Job: hold the lower hinge of a toy car's thick arm on the flat inner face of a drive unit, and let the arm's wires past.

Datum: the face, level with the pin's middle; x along the pin, y up from it.

Interfaces
- Pin: steel, 3 mm, 19 long, fixed in this part, its axis 8 mm off the face.
- Arm end: 12 mm wide, 5.5 mm radius, swinging from upright to 80 degrees away from the face.
- In the face: 1.8 mm holes for 2.3 mm tapping screws at (±14, 3.5); sockets 3.7 mm wide, right through the 2 mm wall, at (±6, −9).
- Four wires side by side, 4.4 mm in all, leave the arm's end and enter a 6 mm groove in the face that starts at y 5.5 and runs up.
- Trim covers the face from y 8 upward.

Load at the pin: 145 N straight down with the arm upright; with the arm spread, 100 N toward the face and 27 N down. Quantity: 100,000 a year.

Only 2.5 mm lies between the arm's round end and the face, so the base plate is 2.2 mm thick. Everything else stands beside the arm: two cheeks from 6.3 to 9 mm either side of the middle, bored 2.97 mm so that the pin presses in.

The downward push goes into two spigots of 3.6 mm in the sockets, at 145 / (2 × 10.2 mm²) = 7 MPa, so the screws carry no shear. The push also tilts the part, with a lever of 9 mm from the pin's axis to the middle of the spigots. The base runs down to y −14 as a heel, 17.5 mm below the screws, and they share 145 × 9 / 17.5 = 75 N. Their ears are 3 mm thick and end below the trim.

A notch 7 mm wide in the top of the base lets the wires into the groove. It is moulded in ABS and parted at the foot; two side pins in the mould form the pin's holes.

The model, in CadQuery:

```python
"""Arm fork. x along the pin, y up, down z from the drive unit's face. The arm pushes it down: spigots take the shear, screws and heel the tilt."""

import math
import cadquery as cq

DRAFT = 1.0
SMALL_CLEAR = 2.6
PIN_FIT = 2.97
LEAD_IN = 0.4
ARM_OUT = 12
FORK_REACH = 20
POD_WALL = 2
FORK_HALF = 9
FORK_GAP = 6.3
ARM_FORK_REACH = FORK_REACH - ARM_OUT
ARM_FORK_HEEL = 14
ARM_FORK_EAR = 3
ARM_FORK_HOLES, ARM_FORK_SPIGOTS, SPIGOT_D = [(-14, 3.5), (14, 3.5)], [(-6, -9), (6, -9)], 3.6  # from its pin
GROOVE_HALF = 3


def hull(plane, *circles):
    """The belt round circles (x, y, r) that are listed anticlockwise."""
    ways = [math.atan2(b[1] - a[1], b[0] - a[0]) - math.acos((a[2] - b[2]) / math.dist(a[:2], b[:2])) for a, b in zip(circles, circles[1:] + circles[:1])]
    on = lambda c, way: (c[0] + c[2] * math.cos(way), c[1] + c[2] * math.sin(way))
    belt = cq.Workplane(plane).moveTo(*on(circles[0], ways[-1]))
    for k, c in enumerate(circles):
        middle = ways[k - 1] + (ways[k] - ways[k - 1]) % math.tau / 2
        belt = belt.threePointArc(on(c, middle), on(c, ways[k])).lineTo(*on(circles[(k + 1) % len(circles)], ways[k]))
    return belt.close()


def rounded(w, h, r):
    return cq.Sketch().rect(w, h).vertices().fillet(r)


half, (x, y) = FORK_HALF + 0.8, ARM_FORK_HOLES[1]
middle = (6 - ARM_FORK_HEEL) / 2

cheek = (
    cq.Workplane("XY", origin=((FORK_GAP + FORK_HALF) / 2, middle, -1))
    .rect(FORK_HALF - FORK_GAP, ARM_FORK_HEEL + 6)
    .extrude(-(ARM_FORK_REACH + 4), taper=0.5)
    .intersect(
        hull("YZ", (0, -ARM_FORK_REACH, 4.8), (4.3, -1, 1), (1.6 - ARM_FORK_HEEL, -1.6, 1))
        .extrude(half, both=True)
    )
)
ear = hull("XY", (FORK_GAP + 1.5, -7, 1), (x, y, 3.6), (FORK_GAP + 1.5, 5.4, 1)).extrude(-ARM_FORK_EAR, taper=DRAFT)

# room for the lead
groove = (
    cq.Workplane("XY", origin=(0, 6, -2.2))
    .placeSketch(rounded(2 * GROOVE_HALF + 1, 8, 1))
    .extrude(2.2, taper=DRAFT)
)

spigots = (
    cq.Workplane("XY")
    .pushPoints(ARM_FORK_SPIGOTS)
    .circle(SPIGOT_D / 2)
    .extrude(POD_WALL)
    .faces(">Z")
    .edges()
    .fillet(0.4)
)

screw_holes = cq.Workplane("XY").pushPoints(ARM_FORK_HOLES).circle(SMALL_CLEAR / 2).extrude(-ARM_FORK_EAR)

# The pin's hole in a cheek, with its lead-in
r = PIN_FIT / 2
bore = (
    cq.Workplane("XY", origin=(0, 0, -ARM_FORK_REACH))
    .polyline([(5, 0), (5, r), (FORK_HALF - LEAD_IN, r), (FORK_HALF, r + LEAD_IN), (half, r + LEAD_IN), (half, 0)])
    .close()
    .revolve(360, (0, 0, 0), (1, 0, 0))
)

result = (
    cq.Workplane("XY", origin=(0, middle, 0))
    .placeSketch(rounded(2 * half, ARM_FORK_HEEL + 6, 1))
    .extrude(-2.2, taper=DRAFT)
    .cut(groove)
    .union(cheek)
    .union(cheek.mirror("YZ"))
    .union(ear)
    .union(ear.mirror("YZ"))
    .union(spigots)
    .cut(screw_holes)
    .cut(bore)
    .cut(bore.mirror("YZ"))
)
```
